An inverted welding arm hangs from a square steel tube, 260 mm outside with 10 mm walls. This part closes the tube's lower end and takes the arm's base. From the tube's axis, the base has four M16 screws at ±105 mm both ways, each reaching 22 mm past the joint, and two 10 mm dowels at (122, −68) and (−122, 68) that stand 12 mm proud. Cables and their plug pass through the middle and need 140 mm. The arm can twist the joint with 1,050 N m, and an emergency stop against a buffer can tip it with about 10 kN m. The only way into the closed tube is a 180 mm hand hole in one side, 185 mm above its lower end. 48 are made each year for a dusty welding shop.

Tipping puts 10,000 / (2 × 0.21) = 24 kN on each screw of a pair, which M16 bears well. The screws come up inside the tube, where nuts would be awkward to hold through the hand hole, so the plate itself is tapped. At 24 mm thick it takes the full 22 mm of screw.

The dowels lie under the tube's 10 mm wall. Their reamed holes are blind, 13 mm deep, and leave 11 mm of steel below the weld. A 150 mm opening passes the cables and plug.

The plate is 280 mm wide, which leaves 10 mm beside the tube for the fillet weld. The other way it is 330 mm. Corners are rounded to 25 mm.

S355 welds readily to the tube. The blank is laser cut, and the joint face is milled, tapped and reamed only after welding, because the heat would pull a finished face out of true.

The part in CadQuery (millimetres):

```python
"""Riser foot."""

import cadquery as cq

EDGE_BREAK = 0.25  # on cut edges that a hand meets; those that no chamfer mill passes are dressed by hand before painting
CABLE_WAY_D = 150
RISER_FOOT = (280, 330, 24)
RISER_CORNER = 25
BASE_BOLTS = 210


def under(z):
    """A face that looks down; its y runs against the piece's."""
    return cq.Workplane(cq.Plane(origin=(0, 0, z), xDir=(1, 0, 0), normal=(0, 0, -1)))


DOWEL_POINTS = [(122, 68), (-122, -68)]

result = (
    cq.Workplane("XY")
    .box(*RISER_FOOT, centered=(True, True, False))
    .edges("|Z")
    .fillet(RISER_CORNER)
    .faces(">Z")
    .workplane(origin=(0, 0, RISER_FOOT[2]))
    .hole(CABLE_WAY_D)
    .faces("|Z")
    .edges()
    .chamfer(EDGE_BREAK)
    .copyWorkplane(under(0))
    .rarray(BASE_BOLTS, BASE_BOLTS, 2, 2)
    .hole(16)
    .copyWorkplane(under(0))
    .pushPoints(DOWEL_POINTS)
    .hole(10, 13)
)
```
